Twelve contacts sit in the insulator of a round signal socket, and when the plug is pushed on, each is driven back with up to 10 N; this piece has to stop them. It lies in a metal shell of 17.5 mm bore, against a shoulder that leaves a 15 mm opening, and the contacts' barrels, 2.2 mm in diameter, end 1.6 mm in front of that shoulder. Nine contacts stand on a 12 mm circle and three on a 5 mm circle, both starting at the top, and from each but one spare a wire 1.0 mm over its insulation runs back through the opening. It must insulate at signal voltages and about 100 °C; 5,000 a year.

A plain disc with twelve holes does it: the wires pass, the barrels don't. Each hole is 1.3 mm, easy for a 1.0 mm wire, and leaves a ledge of 0.45 mm all round under a 2.2 mm barrel. The wires have to be threaded through before their contacts are crimped on.

The disc is 1.5 mm thick, so the contacts keep 0.1 mm of float. Its diameter of 17.2 mm drops into the bore with 0.3 mm of play and rests 1.1 mm wide on the shoulder.

All twelve contacts together push with 120 N. Spread over the 15 mm opening, that bends a plain disc of this thickness to about 21 MPa, and perhaps two or three times as much beside the holes. Glass-filled PBT bears that, insulates, and keeps its stiffness at 100 °C better than an unfilled plastic. Moulding gives all the holes in one shot.

The model, in build123d:

```python
"""Signal retainer. Lies on a shoulder of the shell, and takes the plug's push on the contacts."""

import math
from build123d import *

MOULDED_PLAY = 0.3
SIGNAL_ROOM_D = 17.5
SIGNAL_CIRCLES = ((12, 9), (5, 3))  # diameter, pins
SIGNAL_RETAINER_T, SIGNAL_LEAD_HOLE = 1.5, 1.3
UP = (Align.CENTER, Align.CENTER, Align.MIN)


def polar(radius, angle):
    return radius * math.cos(math.radians(angle)), radius * math.sin(math.radians(angle))


def ring_of(circle, count, first=0):
    return [polar(circle / 2, first + 360 * k / count) for k in range(count)]


SIGNAL_PLACES = [p for circle, count in SIGNAL_CIRCLES for p in ring_of(circle, count, 90)]

with BuildPart() as retainer:
    Cylinder((SIGNAL_ROOM_D - MOULDED_PLAY) / 2, SIGNAL_RETAINER_T, align=UP)
    with Locations(*SIGNAL_PLACES):
        Hole(SIGNAL_LEAD_HOLE / 2)

result = retainer.part
```
